This part holds the calf in an ankle trainer and swings about the ankle axis, the datum. Its legs run between drive-box walls 72.2 mm from the middle and foot-tray walls 62.2 mm from it. Bushes in 23 mm seats carry it; flanges take 3 mm of the outer gap and 2.8 mm of the inner.

Behind the axis, each box wall carries a 3.8 mm locking pin at 78 mm radius and a 6.6 × 9 mm guide at 91 mm, 30° and 25° above square to the foremost shin. The shin must set back 30° or more, in 5° steps at most. An 8.5 mm tray peg at 54 mm, 50° below, must stop 46.5° either side of neutral. One leg seats a 5 mm sensor plunger at 60 mm, 20° above.

The calf is up to 110 mm wide and held by a 40 mm strap. The support takes 200 N fore or aft, 257 mm up. 2,000 a year.

Two legs joined by a cuff can be one piece of 3 mm 5052-H32: laser-cut, with two corners rolled to 27 mm outside so that they sit kindly against a calf. Its outer width of 137.2 mm leaves room for the bush flanges and some float.

Nine 4 mm holes at 4.5° give 36° of setting. On the 78 mm radius they stand 6.1 mm apart, so 2.1 mm of metal remains between them. A 7 mm slot on the 91 mm radius takes the guide, and its square lower end is the forward stop. A notch below, with radial ends, stops the peg.

Holes and slot need a rear lobe on each leg. In the flat blank the lobes face each other across 163 mm of cuff. Each reaches 80 mm, so they clear by about 3 mm.

At 150 mm up a leg is 42 mm wide. It carries 100 N × 107 mm = 10.7 N m, which is 12 MPa. Slots 52 mm long take the strap.

The part in build123d (millimetres):

```python
"""Calf shell."""

import math
from build123d import *

NEAR, FAR = -1, 1
SIDES = (NEAR, FAR)
SHEET, BEND_RADIUS = 3, 4
BEND = SHEET + BEND_RADIUS
CALF_LEAN = 9
END_PLAY = 0.6
RING_GAP = 1.8
PIVOT_FLANGE = 3
CALF_GAP = PIVOT_FLANGE + END_PLAY
STAND_HALF = 80
BOX_HALF = STAND_HALF - SHEET - RING_GAP
CALF_HALF = BOX_HALF - SHEET - CALF_GAP
OVERTRAVEL = 0.5  # degrees from a last hole to the stop behind it
ANKLE_SEAT = 23
CUFF_BACK, CUFF_RADIUS, CUFF_BOTTOM, CUFF_TOP = 37, 27, 187, 277
CUFF_START = CUFF_BACK - CUFF_RADIUS
CALF_FRONT = [(CUFF_START, CUFF_TOP), (-7, 275, 27), (-32, 212, 210), (-24, 88, 400), (-28, 22, 100), (-33, -12, 45)]
CALF_NOSE, CALF_LOBE = [(-19, -33, 10), (-22, -57, 4)], 90  # the two lobes just clear each other in the blank
CALF_REAR = [(CALF_LOBE, 49, 60), (54, 105, 88), (18, 129, 37), (6.5, CUFF_BOTTOM, 2.5), (CUFF_START, CUFF_BOTTOM)]
CALF_SLOTS, CALF_SLOT_LENGTH, CALF_SLOT_WIDTH = [(-11, 57.5), (14.5, 55)], 46, 4.5
CALF_STAR = dict(at=(1, 110), radius=14.5, waist=0.5, turn=0)
CALF_HOLE, CALF_HOLE_D = (33, 33), 5
CUFF_SLOT_Z, CUFF_SLOT_LENGTH, STRAP_SLOT = 236, 52, 4
INDEX_RADIUS, INDEX_ANGLE, INDEX_HOLES, INDEX_HOLE = 78, 21, 9, 4
INDEX_PITCH = 4.5
GUIDE_RADIUS, GUIDE_ANGLE, GUIDE_END, GUIDE_SLOT = 91, 16, 60, 7
SPACER_D = 9
WIPER_RADIUS = 60
WIPER_ANGLE = 20
WIPER_D = 5
ANKLE_LIMIT = 46.5
PEG_RADIUS, PEG_ANGLE, NOTCH_INNER, NOTCH_OUTER = 54, -50, 46, 60
PEG_D = 8.5


def polar(radius, angle):
    return radius * math.cos(math.radians(angle)), radius * math.sin(math.radians(angle))


def rounded_line(corners, close=False):
    radii = [corner[2] if len(corner) > 2 else 0 for corner in corners]
    with BuildLine() as line:
        if any(radii):
            FilletPolyline([corner[:2] for corner in corners], radius=radii if close else radii[1:-1], close=close)
        else:
            Polyline(corners, close=close)
    return line.wire()


def filled(edges):
    face = Face(Wire(edges))
    return Sketch([face if face.normal_at().Z > 0 else -face])


def outline(corners):
    return filled(rounded_line(corners, close=True).edges())


def channel(half, back, rim, thickness=SHEET, radius=BEND):
    """A U by its outer sizes: its back lies at back, and its legs end at rim."""
    depth = abs(rim - back)
    with BuildSketch() as section:
        with Locations((0, rim + math.copysign(radius, rim - back))):
            RectangleRounded(2 * half, 2 * (depth + radius), radius)
            RectangleRounded(2 * (half - thickness), 2 * (depth + radius - thickness), radius - thickness, mode=Mode.SUBTRACT)
        with Locations((0, (back + rim) / 2)):
            Rectangle(2 * half, depth, mode=Mode.INTERSECT)
    return section.sketch


def star(at, radius, waist, turn):
    points = [polar(radius * (waist if k % 2 else 1), turn + 36 * k) for k in range(10)]
    return outline([(at[0] + x, at[1] + y) for x, y in points])


def guide_slot():
    """An arc about the axis. Its lower end is square, and is the calf shell's forward stop."""
    start = GUIDE_ANGLE + CALF_LEAN - OVERTRAVEL
    with BuildSketch() as slot:
        SlotArc(Edge.make_circle(GUIDE_RADIUS, start_angle=start, end_angle=GUIDE_END + CALF_LEAN), GUIDE_SLOT)
        with Locations(Rot(0, 0, start) * Pos(GUIDE_RADIUS, 0)):
            Rectangle(GUIDE_SLOT, SPACER_D / 2, align=(Align.CENTER, Align.MAX))
    return slot.sketch


def wall(side, half, thickness=SHEET):
    """The plane from which the near or the far wall of a shell grows toward -Y."""
    return Plane.XZ.offset(half - thickness if side == NEAR else -half)


def walls(half, thickness=SHEET):
    return [wall(side, half, thickness) for side in SIDES]


def level(z):
    """The plane at z that faces down; its sketch has Y to the right and X up."""
    return Plane((0, 0, z), x_dir=(0, 1, 0), z_dir=(0, 0, -1))


INDEX_ROW = [polar(INDEX_RADIUS, INDEX_ANGLE + CALF_LEAN + k * INDEX_PITCH) for k in range(INDEX_HOLES)]
WIPER_AT = polar(WIPER_RADIUS, WIPER_ANGLE)
NOTCH_UP, NOTCH_DOWN = (PEG_ANGLE + side * (ANKLE_LIMIT + math.degrees(math.asin(PEG_D / 2 / PEG_RADIUS))) for side in SIDES)
CALF_NOTCH = [(*polar(NOTCH_OUTER, NOTCH_UP), 2), (*polar(NOTCH_INNER, NOTCH_UP), 6), (*polar(NOTCH_INNER, NOTCH_DOWN), 6),
              (CALF_LOBE, CALF_LOBE * math.tan(math.radians(NOTCH_DOWN)), 14)]


def calf_side(rest):
    """The side of a leg, with its strap slot: the front edge, closed by the rest of the corners."""
    with BuildSketch() as side:
        add(outline(CALF_FRONT + rest))
        with Locations((0, CUFF_SLOT_Z)):
            SlotOverall(CUFF_SLOT_LENGTH, STRAP_SLOT, rotation=90, mode=Mode.SUBTRACT)
    return side.sketch


with BuildPart() as shell:
    with BuildSketch(level(CUFF_TOP)):
        add(channel(CALF_HALF, CUFF_BACK, CUFF_START, radius=CUFF_RADIUS))
    extrude(amount=CUFF_TOP - CUFF_BOTTOM)
    with BuildSketch(*walls(CALF_HALF)):
        add(calf_side(CALF_NOSE + CALF_NOTCH + CALF_REAR))
        add(star(**CALF_STAR), mode=Mode.SUBTRACT)
        Circle(ANKLE_SEAT / 2, mode=Mode.SUBTRACT)
        with Locations(CALF_SLOTS):
            SlotCenterToCenter(CALF_SLOT_LENGTH, CALF_SLOT_WIDTH, rotation=90, mode=Mode.SUBTRACT)
        with Locations(CALF_HOLE):
            Circle(CALF_HOLE_D / 2, mode=Mode.SUBTRACT)
        with Locations(INDEX_ROW):
            Circle(INDEX_HOLE / 2, mode=Mode.SUBTRACT)
        add(guide_slot(), mode=Mode.SUBTRACT)
    extrude(amount=SHEET)
    with BuildSketch(wall(FAR, CALF_HALF)), Locations(WIPER_AT):
        Circle(WIPER_D / 2)
    extrude(amount=SHEET, mode=Mode.SUBTRACT)

result = shell.part
```
